A heavy vacuum door hangs on two links, each with a pin at the chamber and a pin at the door. Left free, the door would fold about both pins. Design the piece that ties a link to the door, yet lets the link move 0.8 mm so that vacuum can pull the door flat. Two per machine, 40 a year.

Origin on the door pin's upright axis; x to the right, y to the rear. The door's front face, stainless 304, is at y = −11 and begins at x = 14. The link is 20 mm wide and 35 mm high, and runs left and rearward from the pin at 26° to x. An M8 thread crosses it squarely, 30 mm from the pin at mid-height; a sprung washer will go under the screw's head. A lug starts 1.5 mm above the link.

Worst load: a 200 N shove at the door handle, which puts 63 N m about the pin on each keeper.

The piece has to join two faces that meet at 26°, so it becomes a bent bar: a foot on the door and an arm along the link's front. I mill it from stainless 304 bar, which can be welded to the door. It is 35 mm high like the link, so it stays under the lug.

The foot is 12 mm thick and reaches x = 44, which gives 30 mm of seat on the door. The arm runs 48 mm back from the pin, past the screw. Its inner face is 10.8 mm from the link's centre line. The link's side is at 10 mm, so the wanted 0.8 mm is left open.

The screw pulls with 62,600 / 30 = 2,090 N, about 50 mm from where the foot leaves the door. There the stress is 2,090 × 50 / (35 × 12² / 6) = 124 MPa, against a yield near 205 MPa. The inside corner has a radius of 8 mm, which a 14 mm cutter can follow. A 9 mm hole clears the M8 screw.

CAD program (OpenSCAD, mm):

```openscad
// Hinge keeper.
// About the door's pin: a foot on the door's face, and an arm along the link.

$fn = 96;

CLEAR = 9;  // M8
FACE_Y = -262;
FACE_X = 312;
DOOR_Y = FACE_Y - 0.3;
DOOR_T = 25;
STILE_W = 40;
DOOR_FRONT = DOOR_Y - DOOR_T;
HINGE = [-380, -250];
LINK_L = 60;
LINK_W = 20;
LINK_H = 35;
LINK_ANGLE = -26;
KEEPER_T = 12;
KEEPER_GAP = 0.8;
KNEE_R = 8;
ARM_L = 48;

function radial(r, angle, centre = [0, 0]) = centre + r * [cos(angle), sin(angle)];

DOOR_PIN = radial(LINK_L, LINK_ANGLE, HINGE);

face = DOOR_FRONT - DOOR_PIN[1];
foot = STILE_W - 10 - FACE_X - DOOR_PIN[0];
arm = LINK_W / 2 + KEEPER_GAP;
back = LINK_W / 2 + KEEPER_T;

// Where the arm's side, off from the link's middle, meets the level y.
function knee(y, off) = [(y * cos(LINK_ANGLE) + off) / sin(LINK_ANGLE), y];

// The arm's end, off from the link's middle.
function tip(off) = radial(off, LINK_ANGLE - 90, radial(-ARM_L, LINK_ANGLE));

module profile() {
    // Only the inner knee is rounded.
    offset(r = -KNEE_R) offset(delta = KNEE_R)
        polygon([
            [foot, face],
            knee(face, arm),
            tip(arm),
            tip(back),
            knee(face - KEEPER_T, back),
            [foot, face - KEEPER_T]
        ]);
}

module hinge_keeper() {
    difference() {
        linear_extrude(LINK_H) profile();

        // Screw hole, square to the arm.
        rotate([0, 0, LINK_ANGLE])
            translate([-LINK_L / 2, 0, LINK_H / 2])
                rotate([90, 0, 0])
                    cylinder(d = CLEAR, h = 30);
    }
}

hinge_keeper();
```
